For a two-handed hedge shear we want the hard body of the hand grip. An oval aluminium tube, 28 × 20 mm, enters it from the front by 110 mm and must stop there. A plug closes the tube 90 mm ahead of the grip. The grip may not turn, rattle or slide off, and no tool should be needed to fit it.

Two soft pads are moulded into its surface afterwards, one under the palm on the outer side and one under the fingers on the inner side. Allow them 1.5 mm of thickness and a clear edge to end against.

It has to fit a gloved hand 110 mm broad, keep the hand from slipping off either end, and take 200 N of push. On the inner side it may reach 30 mm from the tube's axis, since the other hand's knuckles are close. The tool hangs by it from a 5 mm hook. Rain must not collect inside. Make 100,000 a year.

I mould it in PP, which soft TPE bonds to, as a blind sleeve 150 mm long and about 36 × 28 mm in the hand. The front has a lip and the butt flares, to keep the hand on.

One core pin forms the whole inside. The bore needs draft, so it would be loose at the mouth. Eight ribs along it, in opposite pairs, keep a 0.4 mm squeeze on the tube over nearly the full depth, and the bottom of the bore is 0.3 mm tight all round, but for eight gutters. Pushed on warm, it shrinks tight. At 110 mm the bore narrows to a ledge that stops the tube.

Two recesses take the pads, with a curved rib between them. The hard surface stands 0.4 mm proud round each pad, so the soft edges are sheltered. A 12 × 6.5 mm hole through the butt takes the hook, and a 3 mm hole in the end drains water when the butt points down. Two short grooves on each face mark the butt.

With the butt down, the gap round the tube fills with rain from the mouth, and without gutters the tight end of the bore would keep about 2 ml from the drain. The ribs press on the tube and part this gap into eight channels. A break in the ribs would lock the core pin in the bore, so the pin forms a round gutter for each channel instead, 2 mm wide and 1 mm deep at the ledge, from the mouth to 2 mm past the ledge. Only a few drops cling in the thin end of the gap. In the middle of the flat sides a gutter would leave only 0.6 mm of wall under the pad, so a rib stands there, and the gutters lie further round, where about 1.5 mm is left. On the hook the butt points up, and the 3 mm hole lets rain run down the tube to its plug, so I ask the tube's designer for a 3 mm hole through one flat side, right behind the plug.

The model, in CadQuery:

```python
"""Grip core."""

import cadquery as cq
from math import copysign, cos, pi, radians, sin, tan

DRAFT = 1
BORE_DRAFT = 0.55
INSIDE_R = 0.5
TUBE_W = 28
TUBE_H = 20
SEAT_L = 110
RIB_R, RIB_TIP_R, RIB_LEAD = 1.5, 1, 2.5  # crush ribs
GRIP_L, GRIP_EDGE, MOUTH_SLANT, BUTT_SLANT = 150, 1.5, 14, 7
GRIP_ROWS = [(0, -19, 19.5, 14, 2.2), (-6, -18, 19, 14, 2.2), (-14, -18, 18, 14, 2.2),
             (-28, -18, 18, 14, 2.3), (-40, -17.5, 19, 14, 2.4), (-47, -17.5, 20.5, 14, 2.4),
             (-53, -17.5, 22, 14, 2.4), (-60, -17.5, 21, 14, 2.4), (-74, -17.5, 18.5, 13.5, 2.5),
             (-92, -17.5, 17.5, 13.5, 2.5), (-110, -17.5, 18, 13, 2.5), (-128, -18, 20, 12.5, 2.4),
             (-139, -18.5, 21.5, 12, 2.4), (-146, -17.5, 21, 10, 2.5), (-GRIP_L, -14, 17.5, 3.5, 2.5)]
FINGER_PAD = [(-126.5, 26), (-127.5, 13), (-122.5, 1), (-110, -6.5), (-97, -4.5), (-72, -1),
              (-42, -4.5), (-26, -7), (-9, 1), (-4, 10), (-2, 26)]
PALM_PAD = [(-131, -24), (-125, -18.5), (-108, -13), (-70, -7), (-30, -12), (-13, -17), (-6, -24)]
FRAME = 0.4  # the hard core stands so far proud round the pads
GROOVES, GROOVE_AT, GROOVE_PITCH, GROOVE_L, GROOVE_W, GROOVE_DEPTH = 2, (-136.5, -1.5), 5.5, 21, 1.8, 0.6
HANG_AT, HANG_L, HANG_W, HANG_R = (-137.5, 15.5), 12, 6.5, 1.5
SKIN, CORE_INNER_Y = 1.5, 16.5  # the finger pad thickens over the swell
GRIP_RIBS, RIB_START, DRAIN_D = (0, 36, 90, 144, 180, 216, 270, 324), 6, 3
GRIP_TIGHT, SEAT_TIGHT = 0.4, 0.3  # the ribs, and the bottom of the drafted bore, are so much under the tube
BUTT_ROWS = [(-SEAT_L, 27, 18.5), (-142, 26, 17.5), (-146, 25.5, 12)]  # cored out: x, width and height
BESIDE_HOLE = [(-126, 15), (-131, 10.5), (-GRIP_L, 10), (-GRIP_L, 15)]  # the wall round the hanging hole
GUTTERS = [18, 54, 126, 162, 198, 234, 306, 342]  # one for each channel between ribs, clear of the thin flat sides
GUTTER_R, GUTTER_DRAFT = 1, 0.1  # less draft than the bore, so they grow shallow toward the mouth


def oval_taper(wide, high, x0, x1, angle=BORE_DRAFT):
    """An oval of that size at x0, which opens toward x1."""
    grow = abs(x1 - x0) * tan(radians(angle))
    return (
        cq.Workplane("YZ", origin=(x0, 0, 0))
        .ellipse(wide / 2, high / 2)
        .workplane(offset=x1 - x0)
        .ellipse(wide / 2 + grow, high / 2 + grow)
        .loft()
    )


def crush_ribs(wide, high, turns, x0, x1):
    """Round ribs with their centres on an oval; their ends taper beyond x1, to lead the tube in."""
    rib = (
        cq.Workplane("XZ")
        .polyline([(x0, 0), (x0, -RIB_R), (x1, -RIB_R), (x1 + RIB_LEAD, -RIB_TIP_R), (x1 + RIB_LEAD, 0)])
        .close()
        .revolve(360, (0, 0), (1, 0))
    )
    ribs = cq.Workplane("XY")
    for turn in turns:
        ribs = ribs.union(rib.translate((0, wide / 2 * cos(radians(turn)), high / 2 * sin(radians(turn)))))
    return ribs


def grip_section(x, y0, y1, high, fullness, inset=0):
    """A full oval across the grip, its inner side slanted forward."""
    slant = tan(radians(MOUTH_SLANT + (MOUTH_SLANT - BUTT_SLANT) * x / GRIP_L))
    points = []
    for turn in (k * pi / 8 for k in range(9)):
        across, up = (copysign(round(abs(v), 9) ** (2 / fullness), v) for v in (cos(turn), sin(turn)))
        y = (y0 + y1) / 2 + across * ((y1 - y0) / 2 - inset)
        points.append(cq.Vector(x + y * slant, y, up * (high - inset)))
    top = cq.Edge.makeSpline(points, tangents=[cq.Vector(0, 0, 1), cq.Vector(0, 0, -1)], scale=False)
    return cq.Wire.assembleEdges([top, top.mirror("XY")])


def grip_body(inset):
    body = cq.Workplane(obj=cq.Solid.makeLoft([grip_section(*row, inset) for row in GRIP_ROWS]))
    if inset < 0:
        body = body.faces("%PLANE").edges().fillet(GRIP_EDGE)
    return body


def pad_field(pad):
    """A pad's outline, carried through the grip, its ends drafted."""
    middle = (pad[0][0] + pad[-1][0]) / 2
    outlines = []
    for z in (-TUBE_H, 0, TUBE_H):
        stretch = 1 + abs(z) * tan(radians(DRAFT)) / (pad[-1][0] - middle)
        rim = [(middle + (x - middle) * stretch, y) for x, y in pad]
        outlines.append(cq.Workplane("XY", origin=(0, 0, z)).spline(rim).close().val())
    return cq.Workplane(obj=cq.Solid.makeLoft(outlines, True))


def pad_room(pad):
    core = cq.Solid.makeLoft([grip_section(x, y0, min(y1, CORE_INNER_Y + SKIN), high, fullness, SKIN)
                              for x, y0, y1, high, fullness in GRIP_ROWS])
    return pad_field(pad).cut(cq.Workplane(obj=core))


def grip_bore():
    """One core pin forms a ribbed seat that ends tight, its gutters, the tube's stop, the butt's hollow and a drain."""
    seat, apart = oval_taper(TUBE_W - SEAT_TIGHT, TUBE_H - SEAT_TIGHT, -SEAT_L, RIB_START), 2 * RIB_R - GRIP_TIGHT
    ribs = crush_ribs(TUBE_W + apart, TUBE_H + apart, GRIP_RIBS, -SEAT_L, -RIB_START)
    ovals = [cq.Workplane("YZ", origin=(x, 0, 0)).ellipse(wide / 2, high / 2).val()
             for x, wide, high in BUTT_ROWS]
    butt = cq.Workplane(obj=cq.Solid.makeLoft(ovals, True))
    wall = cq.Workplane("XY").polyline(BESIDE_HOLE).close().extrude(TUBE_H, both=True)
    drain = (
        cq.Workplane("YZ", origin=(-GRIP_L - DRAIN_D, 0, 0))
        .circle(DRAIN_D / 2)
        .extrude(3 * DRAIN_D, taper=-DRAFT)
    )
    pin = seat.cut(ribs).union(butt).edges("<X").fillet(INSIDE_R).cut(wall).union(drain)
    for turn in GUTTERS:  # from past the ledge out through the mouth, so the pin slides free
        y = (TUBE_W - SEAT_TIGHT) / 2 * cos(radians(turn))
        z = (TUBE_H - SEAT_TIGHT) / 2 * sin(radians(turn))
        gutter = (
            cq.Workplane("YZ", origin=(-SEAT_L - 2 * GUTTER_R, y, z))
            .circle(GUTTER_R)
            .extrude(GRIP_L, taper=-GUTTER_DRAFT)
        )
        pin = pin.union(gutter)
    return pin


def butt_grooves():
    floor = grip_body(GROOVE_DEPTH - FRAME)
    return (
        cq.Workplane("XY")
        .transformed(rotate=(0, 0, -BUTT_SLANT), offset=(*GROOVE_AT, 0))
        .rarray(GROOVE_PITCH, 1, GROOVES, 1)
        .slot2D(GROOVE_L, GROOVE_W, 90)
        .extrude(TUBE_H, both=True)
        .cut(floor)
    )


hang_hole = (
    cq.Workplane("XY", origin=(*HANG_AT, 0))
    .placeSketch(cq.Sketch().rect(HANG_L, HANG_W).vertices().fillet(HANG_R))
    .extrude(TUBE_H, both=True, taper=-DRAFT)
)

result = (
    grip_body(-FRAME)
    .cut(pad_room(FINGER_PAD))
    .cut(pad_room(PALM_PAD))
    .cut(butt_grooves())
    .cut(grip_bore())
    .cut(hang_hole)
)
```
